This is the fixed iron of a spring-applied, 24 V released brake inside a servo motor; 10,000 a year.

Measure from the flange seat. There the flange offers a 76 mm pilot, 2.5 mm high, and three M6 threads on a 132 mm circle at 15, 135 and 255 degrees. On the far side is the armature, a flat steel ring 70 mm inside and 146 mm outside. Its rim has six notches round places on the 132 mm circle: three 13 mm wide at 15, 135 and 255 degrees, which clear the heads of the mounting screws, and three 10.3 mm wide at 75, 195 and 315 degrees, for the 10 mm spacers that stand between your part and the brake's fixed plate. It must be pulled across up to 0.29 mm against six springs of 195 N, evenly spread. Each spring is 10 mm across and gives that force at 18.25 mm length with the armature 0.25 mm away. Three M6 screws for the brake's fixed plate arrive at 75, 195 and 315 degrees on the same circle, and need about 17 mm of thread. The coil is 87.6 mm inside, 116.4 mm outside and 15 mm long, with 0.5 mm of insulation under it; it gets potted. Its two leads leave sideways at 60 degrees. A 47 mm shaft passes through. You have 150 mm in diameter and 25 mm in depth.

The body has to carry flux cheaply, so it is mild steel S235. It is a ring, and heavy-wall tube saves boring out the middle. It is turned, milled and drilled, and ground on the pole face, which sets the gap.

It is 146 mm across, 68 mm in the bore and 22 mm deep. The coil's groove runs from 86 to 118 mm and is 17 mm deep, which leaves room for the potting: 0.8 mm on each side of the coil and 1.5 mm above it. Pulling 1170 N takes about 2.0 mWb. That crosses the 5 mm floor at 43 mm radius through 1350 mm², at 1.5 T, below saturation.

All twelve holes along the axis share the 132 mm circle at 30 degree steps. The spring pockets are 10.5 mm wide and 18 mm deep, with 1.75 mm of wall to the groove and to the rim. The three mounting holes are 6.6 mm, and the three M6 holes go right through. The 5.5 mm lead hole passes between a pocket and a thread, just above the groove's floor.

CAD program (build123d, mm):

```python
"""Brake magnet body."""

import math
from build123d import *

TIE_HOLE = 6.6
REGISTER_DEPTH = 7.5
LEAD_IN = 0.5
BRAKE_Z, BRAKE_D, BRAKE_BORE, BRAKE_BODY_L = 35, 146, 68, 22  # magnet body
BRAKE_PILOT_D, BRAKE_PILOT_H = 76, 2.5  # its seat on the flange
BRAKE_CIRCLE, MOUNT_ANGLE, SPRING_ANGLE, SPACER_ANGLE, BRAKE_LEAD_ANGLE = 132, 15, 45, 75, 60  # its holes
GROOVE_ID = 86
GROOVE_OD = 118
GROOVE_DEPTH = 17
BRAKE_LEAD_HOLE = 5.5
BRAKE_LEAD_AT = 9
SPRINGS = 6
POCKET_D = 10.5
POCKET_DEPTH = 18
BRAKE_LEAD_Z = BRAKE_Z + BRAKE_LEAD_AT
UP = (Align.CENTER, Align.CENTER, Align.MIN)


def polar(radius, degrees):
    return radius * math.cos(math.radians(degrees)), radius * math.sin(math.radians(degrees))


def section(corners, plane=Plane.XZ):
    """A half section through the axis, from (radius, z) or (radius, z, fillet)."""
    with BuildSketch() as half:
        Polygon(*[c[:2] for c in corners], align=None)
        for r, z, radius in (c for c in corners if len(c) > 2):
            fillet(half.vertices().sort_by_distance((r, z, 0))[0], radius)
    return plane * half.sketch


def register(bore, z, way=1, depth=REGISTER_DEPTH):
    """The half section of a turned bore with a 20 degree lead-in, from its mouth at z."""
    return section([(0, z), (bore / 2 + 0.4, z), (bore / 2, z + way * 1.1), (bore / 2, z + way * depth), (0, z + way * depth)])


def tube(outside, inside, length):
    with BuildPart() as piece:
        Cylinder(outside / 2, length, align=UP)
        Cylinder(inside / 2, length, align=UP, mode=Mode.SUBTRACT)
    return piece.part


def brake_lead_way(origin_z):
    with BuildPart() as way:
        with Locations(Plane((*polar(GROOVE_OD / 2 - 3, BRAKE_LEAD_ANGLE), BRAKE_LEAD_Z - origin_z), z_dir=(*polar(1, BRAKE_LEAD_ANGLE), 0))):
            Cylinder(BRAKE_LEAD_HOLE / 2, 20, align=UP)
    return way.part


with BuildPart() as body:
    add(tube(BRAKE_D, BRAKE_BORE, BRAKE_BODY_L))
    chamfer(body.edges().filter_by(GeomType.CIRCLE).group_by(SortBy.RADIUS)[-1], LEAD_IN)
    revolve(register(BRAKE_PILOT_D, 0, depth=BRAKE_PILOT_H + 0.5), mode=Mode.SUBTRACT)
    with BuildSketch(Plane.XY.offset(BRAKE_BODY_L)):
        Circle(GROOVE_OD / 2)
        Circle(GROOVE_ID / 2, mode=Mode.SUBTRACT)
    extrude(amount=-GROOVE_DEPTH, mode=Mode.SUBTRACT)
    with Locations((0, 0, BRAKE_BODY_L)):
        with PolarLocations(BRAKE_CIRCLE / 2, SPRINGS, SPRING_ANGLE):
            Hole(POCKET_D / 2, POCKET_DEPTH)
        with PolarLocations(BRAKE_CIRCLE / 2, 3, MOUNT_ANGLE):
            Hole(TIE_HOLE / 2)
        with PolarLocations(BRAKE_CIRCLE / 2, 3, SPACER_ANGLE):
            Hole(6 / 2)  # M6, through
    add(brake_lead_way(BRAKE_Z), mode=Mode.SUBTRACT)

result = body.part
```
